Each of the drone's eight motors is bolted from below, but its nylon seat can only be reached from above. Design the adapter between them. The year's need is 80.

Datum: the motor's axis.

- Motor: base 25 mm across, with four M3 threads, two 16 mm apart on one 45° diagonal and two 19 mm apart on the other. The end of its shaft, with a 4.4 mm retaining ring, stands 1 mm out of the base. The turning bell above is 28 mm across.
- Seat: a flat, eight-sided top with four M2 threads at ±16.5 mm lengthwise and ±5.2 mm across. It is 29 mm wide along flanks 14 mm long. At the upper motors it narrows to ends 14.6 mm wide and 41 mm apart, at the lower ones to ends 12 mm wide and 46 mm apart. A round recess in it, 25.6 mm wide and 2.2 mm deep, has room for screw heads.

The upper motors pull away from their seats with 9.5 N, the lower ones press on theirs as hard, and each twists with up to 0.14 N m. The motors run warm, outdoors, and must come off for service with their propellers removed.

A flat plate solves the access: the motor is screwed to it on the bench from below, and the plate is then screwed down from above. The M3 screws are 5 mm long and have button heads, 1.65 mm high, which hide in the seat's recess; cap heads, 3 mm high, would hold the plate off its seat. The M2 heads' edges lie 15.4 mm from the axis, 1.4 mm outside the bell, so a key reaches them straight.

The outline is an eight-sided 40 × 28 mm with 2 mm corner radii, just inside the seat's top. It leaves at least 2 mm of metal round the M2 holes. A 7 mm bore clears the shaft's end and its ring.

I use 2 mm 6061-T6. If the 9.5 N acted at mid-span between the screws 33 mm apart, it would bend the plate by 78 N mm; across the bore that is 6 MPa.

Every feature goes straight through, so laser cutting makes the whole part. It is then tumbled to take off burrs, and anodised against weather.

The model, in OpenSCAD:

```openscad
// Motor plate.

$fn = 96;

SIDES = [-1, 1];

CLEARANCE_2 = 2.4;
CLEARANCE_3 = 3.4;
PLATE_CORNERS = [[20, 7], [7, 14]];
PLATE_T = 2;
PLATE_R = 2;
PLATE_BORE = 7;
PLATE_HOLES = [for (x = SIDES, y = SIDES) [x * 16.5, y * 5.2]];
MOTOR_HOLES = [for (p = [[8, 45], [9.5, 135], [8, 225], [9.5, 315]])
    p[0] * [cos(p[1]), sin(p[1])]];  // 16 x 19 motor cross

// An eight-sided outline, by one corner of its end and one of its flank.
module octagon(end, flank) {
    half = [end, flank, [-flank.x, flank.y], [-end.x, end.y]];
    polygon(concat(half, [for (p = half) -p]));
}

module plate() {
    linear_extrude(PLATE_T)
        difference() {
            offset(r = PLATE_R) offset(delta = -PLATE_R)
                octagon(PLATE_CORNERS[0], PLATE_CORNERS[1]);
            circle(d = PLATE_BORE);
            for (p = MOTOR_HOLES)
                translate(p) circle(d = CLEARANCE_3);
            for (p = PLATE_HOLES)
                translate(p) circle(d = CLEARANCE_2);
        }
}

plate();
```
